Please design the foot that holds a drone's satellite antenna mast upright on the hub. Take the top of the hub plate, on the mast's axis, as datum.

- The plate is 2 mm aluminium and may be drilled.
- The mast is a tube of 12 mm outside diameter, fitted after the foot and never removed.
- A 3 mm antenna cable comes up on the axis through an 8 mm hole in the plate. Its rubber grommet also fits an 8 mm hole above the plate and reaches 2 mm up.
- Worst load: a hand pushes the antenna sideways with 20 N, 90 mm above the plate.
- Keep within 30 mm of the axis, because a lid and a button stand beside it.

It works outdoors in rain. We need 150 a year.

The push gives 20 × 90 = 1.8 N·m at the plate. Everything but the screws is round about one axis, so I turn the foot from 6061 bar and anodise it.

A 16 mm boss, 20 mm high, takes the mast in a 12.2 mm bore, which leaves 0.1 mm all round for glue. The bore stops 2 mm above the plate. That floor seats the tube, and its 8 mm hole takes the upper part of the grommet.

The flange is 32 mm across and 5 mm thick, with three M3 clearance holes on a 12 mm radius. There the 5.5 mm screw heads clear the boss by 1.25 mm. If one screw takes the whole moment about the far edge, 28 mm away, it sees 1,800 / 28 = 64 N, which is little for an M3.

CAD program (CadQuery, mm):

```python
"""Mast foot."""

import cadquery as cq

BOND = 0.1  # glue line round a drawn tube
CLEAR = {3: 3.4, 4: 4.5, 5: 5.5}
MAST_D = 12
MAST_WAY = 8
FOOT_D, FOOT_T, FOOT_BOSS, FOOT_H, FOOT_BOLT_R, FOOT_FLOOR = 32, 5, 16, 20, 12, 2

foot = (
    cq.Workplane("XY")
    .circle(FOOT_D / 2)
    .extrude(FOOT_T)
    .faces(">Z")
    .workplane()
    .circle(FOOT_BOSS / 2)
    .extrude(FOOT_H - FOOT_T)
    .faces(">Z")
    .workplane()
    .cboreHole(MAST_WAY, MAST_D + 2 * BOND, FOOT_H - FOOT_FLOOR)
    .faces(">Z")
    .workplane(origin=(0, 0, FOOT_H))
    .polarArray(FOOT_BOLT_R, 0, 360, 3)
    .hole(CLEAR[3])
)

result = foot
```
